Two small mirrors, one above the other, turn light through 90° in a spectrometer. They need a common support that keeps their aim for years. Heights are from the bench top; distances are back from the mirrors' faces.

- Mirror axes are 29 and 139 mm high, in one vertical line, both facing the same way.
- Each mirror sits in a round cell 29 mm across, whose back lies 11 mm behind the mirror's face. The back has three M3 threads on a 10.5 mm radius, one of them straight below the axis.
- Each cell must tilt and shift by up to 1 mm for focus, then lock.
- The aluminium bench has two 4.5 mm holes 24 mm apart, 17 mm behind the mirrors' faces. M4 screws come up through them and reach 8 mm above it.
- A 10 mm beam at 84 mm height crosses at 45° to the mirrors' axes. Twelve millimetres behind their faces it is 12 mm to the right, seen from in front of the mirrors. Leave it 20 mm of height.
- A cover lies 161 mm above the bench.
- Load: mirrors and cells only; 15 to 35 C.
- 1,000 a year.

Aim matters here, not strength. A single upright milled from 10 mm 6061 plate keeps both mirrors on one flat face, and it expands with an aluminium bench. At 1,000 a year it needs no casting tool. Black anodising limits stray reflections.

The post is 36 mm wide and 155 mm high, enough to back both 29 mm cells and stay under the cover. Its face stands 12 mm behind the mirrors, which leaves a 1 mm gap behind each cell. Three clearance holes per cell take screws that pull it back. Between them, three M3 x 0.25 threads hold adjusters that push it forward. One turn moves an adjuster 0.25 mm, and the pulling screws then lock the setting.

The crossing beam would hit the post's edge, so a notch 24 mm high and 15 mm deep lets it by, with 8 mm corner radii for the cutter. A neck of 21 x 10 mm remains. Two M4 threads in the foot, on the plate's mid-plane, meet the bench's holes.

The part in CadQuery (millimetres):

```python
"""Fold post. Its heights, y, count from 36 mm below the bench top, so the foot is at y = 36."""

from math import cos, radians, sin
import cadquery as cq

PITCH = {4: 0.7}
CLEAR = {3: 3.4}
HEAD_BORE = {3: 6.5}


def ring_of(radius, count, start=90):
    return [(radius * cos(radians(start + 360 * k / count)), radius * sin(radians(start + 360 * k / count))) for k in range(count)]


BASE_TOP = 36
MIDDLE_Z = 120
STAGE = 30
OFFSET = 25
STAGE_Z = (MIDDLE_Z - STAGE, MIDDLE_Z + STAGE)
ENTRANCE_Z, EXIT_Z = STAGE_Z[0] - OFFSET, STAGE_Z[1] + OFFSET
SMALL = dict(pull=ring_of(10.5, 3, 270), push=ring_of(10.5, 3, 310))
MOUNT_T = 10
PULL_SEAT = -6.5
POST = {"fold": (36, MOUNT_T, 191, 24)}


def shifted(points, by):
    return [(x + by[0], y + by[1]) for x, y in points]


def post(name):
    """A post's blank with its foot threads: x across, y up, its front face at z = 0."""
    w, t, top, pitch = POST[name]
    feet = [(-pitch / 2, 0), (pitch / 2, 0)]
    return (
        cq.Workplane("XY", origin=(0, BASE_TOP, -t))
        .box(w, top - BASE_TOP, t, centered=(True, False, False))
        .copyWorkplane(cq.Workplane("XZ", origin=(0, BASE_TOP, -t / 2)))
        # a blind thread, drilled three pitches deeper
        .pushPoints(feet).circle(4 / 2).cutBlind(-10)
        .pushPoints(feet).circle((4 - PITCH[4]) / 2).cutBlind(-(10 + 3 * PITCH[4]))
    )


def cell_holes(body, optic, heights):
    """For each cell, three counterbored holes and three fine threads."""
    for z in heights:
        pull = shifted(optic["pull"], (0, z))
        push = shifted(optic["push"], (0, z))
        body = (
            body.copyWorkplane(cq.Workplane("XY"))
            .pushPoints(pull).circle(CLEAR[3] / 2).cutBlind(-MOUNT_T)
            .pushPoints(push).circle(3 / 2).cutBlind(-MOUNT_T)
            .copyWorkplane(cq.Workplane("XY", origin=(0, 0, -MOUNT_T)))
            .pushPoints(pull).circle(HEAD_BORE[3] / 2).cutBlind(PULL_SEAT + MOUNT_T)
        )
    return body


part = cell_holes(post("fold"), SMALL, [ENTRANCE_Z, EXIT_Z])

# lets the crossing beam by
notch = (
    cq.Workplane("XY", origin=(3, MIDDLE_Z, -10))
    .box(30 - 3, 2 * 12, 10, centered=(False, True, False))
    .edges("|Z").fillet(8)
)

result = part.cut(notch)
```
